- Stands in an oven door between the hot window glass and the door's painted skin, lamps and wires, and keeps radiant heat off them.
- Positions are from the window's middle, on the face of two cross-beams that carry the part. The glass, 520 wide and 530 mm high and below 250 °C, lies 28.8 mm away and can come 4 mm nearer.
- Four M6 rods enter the beams at ±240 mm across and ±297 mm up. Each has a 10 mm hexagon that bears on the part.
- The door's opening is 400 wide and 380 mm high, and must stay clear.
- Two upright lamp strips, 375 mm long, lie behind the part. The centre of their light starts 240 mm from the middle and 4.7 mm behind the beams' face, and goes inward at 45° to the chamber.
- Room inside the door: 646 wide, 639 mm high.
- 500 a year.

What counts here is the surface. Bright annealed stainless has an emissivity near 0.15, against 0.9 for paint, so it takes up about a sixth of the glass's radiation. It needs no coating and stays bright when warm.

The sheet is 570 mm wide and 630 mm high, so it reaches 25 mm past the glass at the sides and 50 mm above and below. Its window is 472 × 400 mm with R18 corners. The width follows from the lamps: the centre of their 45° light crosses the sheet's plane at 240 − 4.7 = 235 mm, just inside the edge at 236 mm. Seen square on, the strips themselves stay covered. At a slant they aren't: the way that lets their light out lets the glass's heat in, and they still take roughly 40% of what they would without the sheet. They must shed that into the door's skin. The height clears the 380 mm opening by 10 mm at each end.

At 0.5 mm it weighs about 0.7 kg, but only 49 mm of sheet is left beside the window. A 10 mm rim folded toward the glass stiffens each upright side. Four 6.6 mm holes let the rods clamp it to the beams, so it needs no screws of its own.

It is laser-cut and folded.

The part in build123d (millimetres):

```python
"""Heat shield. Bright sheet between the hot glass and the door's paint and wires; the rods clamp it to the beams. x points up, y across, and z from the beams' face toward the glass"""

import math
from build123d import *

WINDOW_R = 18
ROD_X = 240
ROD_Z = 297
SHIELD, SHIELD_WINDOW, SHIELD_RIM, SHIELD_T = (570, 630), (472, 400), 10, 0.5
CLEAR = {3: 3.4, 4: 4.5, 5: 5.5, 6: 6.6, 8: 9}
Z = Vector(0, 0, 1)
UP = (Align.CENTER, Align.CENTER, Align.MIN)


def outline(*corners):
    """A face through corners (x, y) or (x, y, radius)."""
    with BuildSketch() as shape:
        Polygon(*[c[:2] for c in corners], align=None)
        for x, y, radius in (c for c in corners if len(c) > 2):
            fillet(shape.vertices().sort_by_distance((x, y, 0))[0], radius)
    return shape.sketch


def folded(thickness, *points):
    """Section of bent sheet. The points follow one face; the metal lies to their left."""
    points = [Vector(p) for p in points]
    lefts = [Z.cross((b - a).normalized()) for a, b in zip(points, points[1:])]
    near, far = [], []
    for point, before, after in zip(points, [lefts[0], *lefts], [*lefts, lefts[-1]]):
        other = point + (before + after) * (thickness / (1 + before.dot(after)))
        turn = before.cross(after).Z
        radii = ((), ()) if abs(turn) < 1e-6 else ((2 * thickness,), (thickness,))[:: 1 if turn > 0 else -1]
        near.append((point.X, point.Y, *radii[0]))
        far.append((other.X, other.Y, *radii[1]))
    return outline(*near, *far[::-1])


def run(start, end, section):
    """Extrudes a section along a level edge; the section's x points to the left of the edge, its y up."""
    way = Vector(end) - Vector(start)
    extrude(Plane(start, x_dir=Z.cross(way), z_dir=way) * section, amount=way.length, dir=way.normalized())


def bores(diameter, points, span, plane=Plane.XY, mode=Mode.SUBTRACT):
    """Round holes, or bosses, at points of a plane, between two heights over it."""
    with Locations(*[plane.location * Pos(u, v, min(span)) for u, v in points]):
        Cylinder(diameter / 2, abs(span[1] - span[0]), align=UP, mode=mode)


def slab(width, height, radius, span, points=((0, 0),), plane=Plane.XY, mode=Mode.ADD, taper=0):
    """Rectangles with round corners at points of a plane, from the first height over it to the second."""
    with BuildSketch(plane.offset(span[0])) as shape:
        with Locations(*points):
            RectangleRounded(width, height, radius) if radius else Rectangle(width, height)
    extrude(shape.sketch, amount=abs(span[1] - span[0]), dir=plane.z_dir * math.copysign(1, span[1] - span[0]), taper=taper, mode=mode)


def grid(width, height, centre=(0, 0)):
    """The four corners of a rectangle."""
    return [(centre[0] + a * width / 2, centre[1] + b * height / 2) for b in (-1, 1) for a in (-1, 1)]


def channel(length, width, height, thickness):
    """A folded channel along x, its web on z = 0 and its legs up."""
    run((-length / 2, 0), (length / 2, 0), folded(thickness, (-width / 2, height), (-width / 2, 0), (width / 2, 0), (width / 2, height)))


with BuildPart() as part:
    channel(*SHIELD[::-1], SHIELD_RIM, SHIELD_T)
    slab(*SHIELD_WINDOW[::-1], WINDOW_R, (0, SHIELD_T), mode=Mode.SUBTRACT)
    bores(CLEAR[6], grid(2 * ROD_Z, 2 * ROD_X), (0, SHIELD_T))

result = part.part
```
